Two lifting arms of a work platform cross side by side, and this pin is the pivot between them. Each arm has a boss 60 mm long and 49.8 mm across, lined with a 50 mm long bush for a 35 mm shaft; the bosses stand 0.5 mm apart, turn 63° against each other and press on the pin with up to 16 kN when the deck's load is midway across. An 8 mm retaining plate, keyed to the inner arm, lies on the pin's far end and has two 9 mm holes 19 mm apart; the pin must hold the arms together sideways, turn only in the outer arm, and last outdoors, at 300 a year.

Both arms have to be shut in between a head and the retaining plate. The shank is therefore 120.8 mm long: two bosses, their gap and 0.3 mm of play. The head, 48 mm across and 6 mm thick, covers nearly the whole face of the outer boss.

Taking 16 kN on a 30 mm lever, half a boss, the bending stress is 16,000 × 30 / 4,209 = 114 MPa, easy for 42CrMo4. Bush pressure is 16,000 / (35 × 50) = 9 MPa on average. But the bosses load the pin side by side, so each bush also keeps it from tilting, on the same 30 mm lever: that adds 6 × 16,000 × 30 / (35 × 50²) = 33 MPa at the bush's edge, 42 MPa in all. A bronze bush lined with PTFE bears about 140 MPa in slow turning.

With the whole crew out at one side of the deck, the nearer pin can take nearly three times the load. Even 48 kN would give 342 MPa in the pin and 126 MPa at the bush's edge, and both still hold.

I turn the pin, harden its surface and grind it to 34.93 mm. Zinc plating 0.01 mm thick brings it to 34.95 mm and keeps off rust; the pin is baked straight after plating, so that hydrogen can't crack the hard skin. A round relief under the head gives the grinding wheel a way out and avoids a sharp corner that could crack in quenching. Two M8 threads, 16 mm deep, take the plate's screws. The end round them stays soft, which does no harm, because the pin doesn't turn in that arm.

The part in CadQuery (millimetres):

```python
"""Scissor centre pin."""

import cadquery as cq

SIDES = (-1, 1)
LEAD_IN = 1
PIN_PLAY = 0.05
SIDE_PLAY = 0.5
END_PLAY = 0.3
PIN_HEAD = 6
PIN_RELIEF = 1
RELIEF_DEPTH = 0.6
BOSS_L = 60
LONG_BOSS_L = 2 * BOSS_L + SIDE_PLAY
WIDE_HEAD = (48, PIN_HEAD)
FLAG_BOLTS = (19, 16)
CENTRE_PIN = (35, LONG_BOSS_L + END_PLAY)


def headed_shank(d, length, head):
    """A ground shank with its head (diameter, length) under z = 0."""
    flange = cq.Workplane("XY").circle(head[0] / 2).extrude(-head[1]).faces("<Z").chamfer(LEAD_IN)
    shank = cq.Workplane("XY").circle((d - PIN_PLAY) / 2).extrude(length).faces(">Z").chamfer(LEAD_IN)
    relief = (  # a round relief, for the grinding wheel and against quench cracks
        cq.Workplane("XZ")
        .moveTo(d / 2 - RELIEF_DEPTH + PIN_RELIEF, PIN_RELIEF)
        .circle(PIN_RELIEF)
        .revolve(360, (0, 0, 0), (0, 1, 0))
    )
    return shank.cut(relief).union(flange)


FLAG_HOLES = [(s * FLAG_BOLTS[0] / 2, 0) for s in SIDES]

result = (
    headed_shank(*CENTRE_PIN, WIDE_HEAD)
    .faces(">Z")
    .workplane(origin=(0, 0, 0))
    .pushPoints(FLAG_HOLES)
    .hole(8, FLAG_BOLTS[1])
)
```
